The ring finishes the opening of a teapot and gives its hinged lid a level seat, with room to pour in leaves and boiling water through at least 65 mm. From the table up, the body's flat shoulder lies at 67.7 mm, with a 78 mm neck hole in 0.8 mm sheet; the lid is a disc 79.2 mm across with a 1 mm brim, whose top should lie flush at 70 mm. Behind the mouth a hinge knuckle reaches down to 70.3 mm, and the hinge's foot stands on the shoulder from 44.5 mm off the axis; the joint must be tight to steam and tea, and 1,000 rings are made a year.

The lid's seat has to be flat and concentric with the neck, which spun sheet alone won't give. The ring is therefore turned from nickel silver tube in one chucking and hard soldered in.

A spigot 77.8 mm across drops into the neck with 0.1 mm a side for solder. It is 0.8 mm deep, so it ends flush with the inside of the sheet and leaves no ledge for tea. A thin flange, 85.2 mm across, covers the joint from above and stays clear of the hinge's foot.

The bore is 74 mm. Round it runs a rebate 1 mm deep and 80.6 mm across: the brim lies in it flush with the rim, with 0.7 mm clear all round and 2.6 mm of overlap on the seat. The outer edge is rounded at 1.2 mm, and the rim passes 0.3 mm under the knuckle.

CAD program (FreeCAD, mm):

```python
"""Mouth ring."""

from math import copysign, cos, radians, sin, sqrt

import FreeCAD as App
import Part
from FreeCAD import Vector

WALL = 0.8  # sheet of body and spout
LID_T = 1  # the brim alone carries the lid on its hinge
BOTTOM_Z = 4
BELT = 10.5  # the upright stretch under the band
REGISTER = [36, (3, 60), (2.5, -47)]  # the bottom and its step, which centres the foot ring
BOWL = [*REGISTER, (80, 19), (19.5, 58)]
SHOULDER = [(22.5, 62), (34, 28)]
NECK_R = 39  # under the mouth ring
MOUTH_R, REBATE_R, RIM_R, FLANGE_R = 37, 40.3, 41.8, 42.6
MOUTH_Z, FLANGE, RIM_BEAD = 70, 0.8, 1.2
SEAT_Z = MOUTH_Z - LID_T  # the shut lid's brim is flush with the rim
SPIGOT, SPIGOT_PLAY = WALL, 0.1  # flush with the wall inside; the solder fills its seam


def rise(heading, steps):
    """Height gained along tangent lines and arcs (radius, turn)."""
    height = 0
    for step in steps:
        if isinstance(step, tuple):
            radius, turn = step
            height += copysign(radius, turn) * (cos(radians(heading)) - cos(radians(heading + turn)))
            heading += turn
        else:
            height += step * sin(radians(heading))
    return height


def path(*points):
    """Straight edges through points (r, z)."""
    return Part.makePolygon([Vector(r, 0, z) for r, z in points]).Edges


def bead(r, z, radius):
    """Quarter round in the upper outer corner (r, z)."""
    centre = Vector(r - radius, 0, z - radius)
    middle = centre + Vector(radius / sqrt(2), 0, radius / sqrt(2))
    return Part.Arc(Vector(r - radius, 0, z), middle, Vector(r, 0, z - radius)).toShape()


BODY_TOP_Z = BOTTOM_Z + rise(0, [*BOWL, BELT, *SHOULDER])

step_z = BODY_TOP_Z + FLANGE
spigot_r, foot = NECK_R - SPIGOT_PLAY, BODY_TOP_Z - SPIGOT

# The mouth ring's outside, from the rebate down to the body.
profile = Part.Wire([
    *path((REBATE_R, MOUTH_Z), (RIM_R - RIM_BEAD, MOUTH_Z)),
    bead(RIM_R, MOUTH_Z, RIM_BEAD),
    *path((RIM_R, MOUTH_Z - RIM_BEAD), (RIM_R, step_z), (FLANGE_R - FLANGE / 2, step_z)),
    bead(FLANGE_R, step_z, FLANGE / 2),
    *path(
        (FLANGE_R, step_z - FLANGE / 2),
        (FLANGE_R, BODY_TOP_Z),
        (spigot_r, BODY_TOP_Z),
        (spigot_r, foot),
        (MOUTH_R, foot),
        (MOUTH_R, SEAT_Z),
        (REBATE_R, SEAT_Z),
        (REBATE_R, MOUTH_Z),
    ),
])

result = Part.Face(profile).revolve(Vector(0, 0, 0), Vector(0, 0, 1), 360)
Part.show(result)
```
